Four supports are needed to hold a robot's connector plate above its elbow motor: 4,800 a year.

Datum is the top of the motor's flange, centred on the elbow axis. The plate's underside must lie 154.5 mm above it. Both have countersunk holes for M3 screws, 32.5 mm ahead of the axis and behind it, in two rows 11 mm to its right and 19 mm to its left. The motor, 40 mm square and 80 mm high, stands between them. A second motor's mounting plate passes beside the left row: its edge is 24 mm to the left of the axis, 37 to 43 mm above the datum.

The plate carries the cable conduit, air fittings and a user socket. As the arm swings the conduit drags at it; allow for a 50 N sideways tug by hand. The cover's top also screws to this plate, so its height has to be right and the four must match. It is dry inside the cover. The flange's screws go in before the flange is mounted, the plate's afterwards from above.

At 4,800 a year the cheapest support is one that needs hardly any cutting. This is bright bar of 7.938 mm, left as it is on the outside, faced to 154.46 mm and tapped M3 at both ends. Facing on a lathe gives square ends and equal lengths, which keep the plate level. Zinc protects it.

For the 50 N tug, each stay takes 12.5 N. With both ends held square, the moment at each end is 12.5×154/2 ≈ 0.96 N m. The bar's section modulus is 49 mm³, so the stress is 20 MPa, and the plate moves about 0.1 mm.

The diameter also gives the M3 thread a wall of about 2.5 mm and a shoulder to sit on, and it leaves 8.5 mm to the motor's sides. To the second motor's plate it leaves only 1 mm, so the bar can't be thicker. The threads are 10 mm deep, so a 12 mm countersunk screw through a 3 mm plate doesn't reach the bottom.

The model, in build123d:

```python
"""Stay, upright as mounted. The origin is the centre of its own lower end, on the flange's top, not on the elbow axis."""

import math
from types import SimpleNamespace as Sizes
from build123d import *

PITCH = {3: 0.5, 4: 0.7, 5: 0.8, 6: 1, 8: 1.25, 10: 1.5}


def ring_of(d, count, start=0.0, centre=(0, 0)):
    turns = [math.radians(start + 360 * k / count) for k in range(count)]
    return [(centre[0] + d / 2 * math.cos(t), centre[1] + d / 2 * math.sin(t)) for t in turns]


PLATE_Z = 270
PLATE_THICK = 13
DECK_Z = PLATE_Z + PLATE_THICK
FLANGE_2 = Sizes(d=84, wide=60, thick=8, screws=ring_of(74, 4, 45))
COVER_WALL = 2.5
HUMP_Z = 451
PANEL = Sizes(t=3.04, r=39, side=42, corner=4)
PANEL_Z = HUMP_Z - COVER_WALL - PANEL.t
STAY_D = 7.938
STAY_TAP = 10
STAY_LONG = PANEL_Z - DECK_Z - FLANGE_2.thick
STAND, HANG = (Align.CENTER, Align.CENTER, Align.MIN), (Align.CENTER, Align.CENTER, Align.MAX)
ORIGIN, CUT, FLIP = [(0, 0)], Mode.SUBTRACT, Rot(180, 0, 0)


def over(points, z):
    """Places on a face that looks up."""
    return Locations(*[(x, y, z) for x, y in points])


def under(points, z):
    """Places on a face that looks down."""
    return Locations(*[Pos(x, y, z) * FLIP for x, y in points])


def hole(d, depth):
    Cylinder(d / 2, depth, align=HANG, mode=CUT)


def tapped(d, depth):
    """A blind thread, its core drilled two pitches deeper."""
    hole(d, depth)
    hole(d - PITCH[d], depth + 2 * PITCH[d])


with BuildPart() as part:
    Cylinder(STAY_D / 2, STAY_LONG, align=STAND)
    with over(ORIGIN, STAY_LONG):
        tapped(3, STAY_TAP)
    with under(ORIGIN, 0):
        tapped(3, STAY_TAP)

result = part.part
```
